Spills round a heated, circling tube block are caught by this part, which moves with the block and covers the gap to the fixed housing; 3,000 are needed a year. From the centre of the 110 °C plate's top, 75 x 61 mm, it rests on four posts with M3 threads at (±45.5, ±24), z = −5.5, and at that height squeezes a gasket round the plate. The housing's opening is 112.6 x 78.6 mm at its narrowest, the top of a rim 2 mm thick at z = 6.8, standing in a recess whose floor is at z = 4, and every point of the part moves 1.5 mm in all directions against it; a block 99 x 65 mm is lowered in by hand and must arrive within 1.6 mm of its pins, which end at z = 4, and its overhanging cover comes down to z = 12.2.

It sits beside a 110 °C plate and is wiped with solvents, so it is moulded in glass-filled PBT with 2 mm walls, and 2.35 mm in the sloping crown.

Inside is a basin with its floor on the posts and an opening 76 x 62 mm for the plate. Its walls flare by 11° to a mouth of 105 x 71 mm. At the pins' tips that leaves the block 1.5 mm a side, so the walls lead it onto them; pushed right into a corner it is about 1.7 mm off and may need a nudge.

Outside, a crown slopes down to a lip of 130 x 98 mm that hangs over the housing's rim. The lip ends at z = 5.4, below the rim's top, so drips fall into the recess and not inside. Round the whole orbit the basin clears the opening by 1.2 mm and the crown clears the rim by about 1.0 mm.

The top stops at z = 11.5, under the block's cover. The floor's inside corners are only R0.7, which keeps the floor flat for sealing washers at the screws.

CAD program (build123d, mm):

```python
"""Skirt."""

from math import radians, tan
from build123d import *

skirt_size, skirt_z, skirt_edge_z, skirt_top_z, skirt_crown = (130, 98, 14), 5.4, 9.2, 11.5, 78
skirt_t, tray_mouth, tray_flare, tray_z = 2, (105, 71, 5.5), 11, -5.5  # a sealed basin that leads the block onto its pins
skirt_screws = [(x, y) for x in (-45.5, 45.5) for y in (-24, 24)]
skirt_cove_r, floor_cove_r = skirt_t / 2, 0.7  # inside corners; the floor's ends short of the sealing washers
plate_size = (82, 68, 6)
ledge_w = 3.5
CUT = Mode.SUBTRACT


def pad(size, z0, z1, draft=0, at=(0, 0), on=Plane.XY, mode=Mode.ADD):
    """A rounded rectangle (length, width, radius), extruded from z0 to z1."""
    with BuildSketch(on.offset(z0)) as sketch:
        with Locations(at):
            RectangleRounded(*size)
    extrude(sketch.sketch, z1 - z0, taper=draft, mode=mode)


def rounds(places, d, z0, z1, draft=0, on=Plane.XY, mode=Mode.ADD):
    """Circles, extruded from z0 to z1: bosses or holes."""
    with BuildSketch(on.offset(z0)) as sketch:
        with Locations(*places):
            Circle(d / 2)
    extrude(sketch.sketch, z1 - z0, taper=draft, mode=mode)


def grown(size, by):
    return size[0] + 2 * by, size[1] + 2 * by, size[2] + by


def level(part, z):
    """The edges that lie at one height."""
    return part.edges().filter_by(lambda edge: all(abs((edge @ t).Z - z) < 1e-4 for t in (0, 0.5, 1)))


contact_size = grown(plate_size, -ledge_w)


def tray(z, by=0):
    """The tray's outline at one height, grown into its wall."""
    return grown(tray_mouth, by - (skirt_top_z - z) * tan(radians(tray_flare)))


with BuildPart() as hollow:
    pad(grown(skirt_size, -skirt_t), skirt_z, skirt_edge_z - skirt_t, 3)
    extrude(hollow.faces().sort_by(Axis.Z)[-1], skirt_top_z - skirt_edge_z + 0.1, taper=skirt_crown)  # runs out inside the tray's wall
    fillet(level(hollow, skirt_edge_z - skirt_t), skirt_cove_r)
with BuildPart() as skirt:
    pad(skirt_size, skirt_z, skirt_edge_z, 3)
    extrude(skirt.faces().sort_by(Axis.Z)[-1], skirt_top_z - skirt_edge_z, taper=skirt_crown)
    fillet(level(skirt, skirt_edge_z), 1.5)
    add(hollow.part, mode=CUT)
    pad(tray(skirt_top_z - 1, skirt_t), skirt_top_z - 1, tray_z, tray_flare)
    fillet(skirt.edges(Select.NEW), skirt_cove_r)
    pad(tray_mouth, skirt_top_z, tray_z + skirt_t, tray_flare, mode=CUT)
    fillet(level(skirt, tray_z + skirt_t), floor_cove_r)
    pad(grown(contact_size, 0.5), tray_z, tray_z + skirt_t, mode=CUT)
    rounds(skirt_screws, 3.4, tray_z, tray_z + skirt_t, mode=CUT)

result = skirt.part
```
